You are designing the grip by which a lock pin is pulled. The pin's tail comes out of a round barrel, 13 mm in diameter, and ends in an M5 thread that stands 7 mm clear of the barrel's end face. That face is your datum: the spring pulls your piece against it each time the pin snaps home, so it also sets how far the pin goes in.

The operator pulls 7 mm straight back, against 13 N rising to 20 N, with wet gloves and one hand, as the other holds the column. A flat steel plate runs 20 mm below the pin's axis, under the whole grip, and fingers must fit in between. It must not work loose. It is wiped with 70% ethanol. We need 100 a year.

The plate underneath limits the diameter. A 13 mm knob leaves 13.5 mm below it, enough for a fingertip, and runs flush with the barrel behind it. A bigger ball or a ring would be easier to hold but would close that gap. To make up for the small diameter I make it 20 mm long, room for thumb and two fingers, and knurl it so that wet gloves hold against 20 N.

It is turned from 316L bar. The M5 thread is 8.5 mm deep, with the drill going to 10.5 mm, so the 7 mm of pin thread never bottoms and the knob's face can meet the barrel squarely. Threadlocker keeps it from working loose and still lets it be unscrewed for service. Both ends have 0.5 mm chamfers against sharp edges.

CAD program (OpenSCAD, mm):

```openscad
// Lock knob.

$fn = 96;

KNOB_D = 13;
KNOB_L = 20;
PIN_STEM = 5;
KNOB_TAP = 8.5;
KNOB_DRILL = 10.5;
EDGE = 0.5;
eps = 0.01;

// A cylinder of diameter d from z = 0 up to l, with both rims chamfered by c.
module chamfered_round(d, l, c) {
    rotate_extrude()
        polygon([
            [0, 0],
            [d / 2 - c, 0],
            [d / 2, c],
            [d / 2, l - c],
            [d / 2 - c, l],
            [0, l]
        ]);
}

difference() {
    chamfered_round(KNOB_D, KNOB_L, EDGE);  // knurled

    // M5
    translate([0, 0, -eps])
        cylinder(d = 4.2, h = KNOB_DRILL + eps);
    translate([0, 0, -eps])
        cylinder(d = PIN_STEM, h = KNOB_TAP + eps);
}
```
